At the free end of a scale's weighbeam stands a post that limits the beam's swing, holds its lock and carries the fixed pointer. We make 150 a year.

Heights are from the base plate it is welded to; lengths are from the vertical line through the lock's shaft, positive away from the beam's fulcrum.

- Lock shaft: 8 mm, at 46.3 mm. Its hub and its spring bear on the post's two outer sides, 36 mm apart, and the spring pulls with 80 N.
- Stop pin: 6 mm, pressed in on the same line at 118.1 mm.
- The beam's bar is 10 mm wide, swings between finger and pin, and ends at +7 mm.
- The lock's 10 mm thick finger comes to rest against a flat face at +9 mm.
- Pointer: 12 mm round, held by an M4 screw through that same face at 141 mm, aimed at the fulcrum.

A hand may push the knob with 150 N. It stands in the rain.

The post needs two sides in line for the shaft and pin, and a face across them for the finger and pointer. One bent channel gives all three, where separate plates would need welding and truing.

It is 3 mm S235 sheet, laser-cut and bent on the press brake with a 3 mm inside radius. Outside it is 36 mm wide, so 30 mm is left inside and the 10 mm bar has 10 mm of air on each side. The web's inner face lies 9 mm beyond the shaft, where it stops the finger, and 2 mm clear of the bar's end. The flanges are 27 mm deep, and their tops slope at 45°, leaving 4 mm of metal round the pin's hole.

Above them the web runs on as a 20 mm wide tab, up to 151 mm above the base, with a 4.5 mm hole for the pointer's screw. The shaft's holes are reamed and the pin's drilled through both flanges after bending, so each pair lines up. Once welded to its base, the post is painted against the rain, with the shaft's holes plugged to keep them free of paint.

The model, in CadQuery:

```python
"""Tip stand. Its z = 0 is the top of the base plate; its x = 0 is the web's outer face, 12 mm beyond the lock shaft's line.

LOCK_X, LOCK_Z, STOP_Z and the fulcrum are placed in the whole scale, and are shifted by TIP_X and BASE_TOP for the bores.
"""

from math import cos, radians, tan
import cadquery as cq

CLEAR = {4: 4.5, 5: 5.5, 6: 6.6, 8: 9, 10: 10.5, 12: 13}
FRAME_TOP = 1210
BEARER_H = 20
SHELF_T = 3
SHELF_TOP = FRAME_TOP + BEARER_H + SHELF_T
FULCRUM_X = -263
FULCRUM_Z = 1345
TILT = 2
MAIN_H = 25
MAIN_DROP = 22
POINTER_RISE = 37
BASE_T = 8
BASE_TOP = SHELF_TOP + BASE_T
TIP_X, TIP_T, TIP_W, TIP_FLANGE, TIP_H, TAB_W = 320, 3, 36, 27, 134, 20
INDEX_H = FULCRUM_Z + POINTER_RISE - BASE_TOP
CAM_NOSE = 7
CAM_REACH = 36
STOP_D = 6
CAM_OVER, CAM_GAP, STOP_GAP = 2, 0.15, 0.65  # the nose's way past centre, and the locked beam's play below and above
CAM_SIDE = CAM_OVER + CAM_NOSE  # from the shaft to the web's inner face, where the lock's finger comes to rest
LOCK_X = TIP_X - TIP_T - CAM_SIDE
LOCK_D = 8


def under_beam(x, drop, tilt):
    """Height at x of the line that lies drop below the fulcrum edge, with the beam tilted."""
    return FULCRUM_Z + (x - FULCRUM_X) * tan(radians(tilt)) - drop / cos(radians(tilt))


STOP_DROP, NOSE_DROP = MAIN_DROP - (MAIN_H + STOP_D) / 2, MAIN_DROP + MAIN_H / 2 + CAM_NOSE
STOP_Z = under_beam(LOCK_X, STOP_DROP - STOP_GAP, TILT)
LOCK_Z = under_beam(LOCK_X + CAM_OVER, NOSE_DROP + CAM_GAP, TILT) - CAM_REACH

channel = (
    cq.Workplane("XY", origin=(-TIP_FLANGE, 0, 0))
    .box(TIP_FLANGE, TIP_W, TIP_H, centered=(False, True, False))
    .edges("|Z and >X")
    .fillet(2 * TIP_T)
)
inside = (
    cq.Workplane("XY", origin=(-2 * TIP_FLANGE, 0, 0))
    .box(2 * TIP_FLANGE - TIP_T, TIP_W - 2 * TIP_T, TIP_H, centered=(False, True, False))
    .edges("|Z and >X")
    .fillet(TIP_T)
)
slope = TIP_FLANGE - 2 * TIP_T
corner = (
    cq.Workplane("XZ")
    .polyline([(-2 * TIP_T, TIP_H), (-TIP_FLANGE, TIP_H - slope), (-TIP_FLANGE, TIP_H)])
    .close()
    .extrude(TIP_W, both=True)
)
tab = (
    cq.Workplane("YZ")
    .moveTo(0, (TIP_H + INDEX_H) / 2)
    .rect(TAB_W, INDEX_H - TIP_H + 20)
    .extrude(-TIP_T)
    .edges("|X")
    .fillet(3)
    .faces(">X")
    .workplane(origin=(0, 0, INDEX_H))
    .hole(CLEAR[4])
)

result = channel.cut(inside).cut(corner).union(tab)
for z, d in ((LOCK_Z, LOCK_D), (STOP_Z, STOP_D)):
    bore = cq.Workplane("XZ").moveTo(LOCK_X - TIP_X, z - BASE_TOP).circle(d / 2).extrude(TIP_W, both=True)
    result = result.cut(bore)
```
